- The free edge of a solar panel is stiffened by a thin tube. Three of these brackets hold the tube on each side; 96 are needed a year.
- Coordinates: y from the panel's centre line toward its edge, z = 0 on the underside of the panel's corrugated backing, which is above.
- The backing offers a flat valley 30 mm wide that runs along y. Its sheet is 0.3 mm thick, so it can't take screws.
- The panel's main spar has a flange that ends at y = 230.
- The tube is 16 mm outside and 0.12 kg, square to the valley, with its axis at y = 400, z = −40.6. It is pushed in lengthwise.
- At launch the tube pulls with 6 g along its own length, 2.4 N per bracket.

The load is tiny and the backing too thin for screws, so I need a light bracket with a long bond. It is an angle of 1 mm 5052-H32, laser-cut with a single bend.

The flange is 20.5 mm wide, lies inside the 30 mm valley and runs from y = 232 to 416. That leaves 2 mm to the spar's flange and gives 184 mm of bond line.

The web hangs down to z = −56.6, which leaves 8 mm of metal round the tube's hole on the outer and lower sides. Toward the spar it tapers to 14 mm, since the tube's pull acts only at the outer end.

The hole is 16.2 mm, so the tube slides through all three brackets and is then bonded. On the 1 mm edge the bond has 50 mm², and 2.4 N gives 0.05 MPa.

The model, in CadQuery:

```python
"""Outrigger."""

import cadquery as cq

GLUE = 0.1  # bond line on the diameter of a round seat
HINGE_T = 195  # hinges, each side of a bay's middle
SKIN_TOP = 5
SKIN_T = 0.4
WAVE_H = 6
SPAR_FLANGE = 25
SPAR_T = 1
SPAR_R = 1.5
EDGE_TUBE = (16, 0.5)
EDGE_TUBE_AT = (400, -42)
FITTING_W = 20
SKIN_LOW = SKIN_TOP - SKIN_T
SPAR_TOP = SKIN_LOW - WAVE_H
SPAR_Y = HINGE_T + FITTING_W / 2


def make_outrigger():
    """Hangs from a valley of the corrugation: y outward, z = 0 on its flange."""
    near, far, low = SPAR_Y + SPAR_FLANGE + 2, EDGE_TUBE_AT[0] + 16, EDGE_TUBE_AT[1] - SPAR_TOP
    outer = SPAR_R + SPAR_T
    right = 10 + SPAR_T / 2
    angle = (
        cq.Workplane("XZ", origin=(0, far, 0))
        .moveTo(-10, 0)
        .hLineTo(right - outer)
        .tangentArcPoint((outer, -outer))
        .vLineTo(low - 16)
        .hLineTo(right - SPAR_T)
        .vLineTo(-outer)
        .tangentArcPoint((-SPAR_R, SPAR_R))
        .hLineTo(-10)
        .close()
        .extrude(far - near)
    )
    taper = (
        cq.Workplane("YZ")
        .polyline([(near, -14), (far - 40, low - 16), (near, low - 16)])
        .close()
        .extrude(20)
    )
    seat = (
        cq.Workplane("YZ")
        .center(EDGE_TUBE_AT[0], low)
        .circle(EDGE_TUBE[0] / 2 + GLUE)
        .extrude(20)
    )
    return angle.cut(taper).cut(seat)


result = make_outrigger()
```
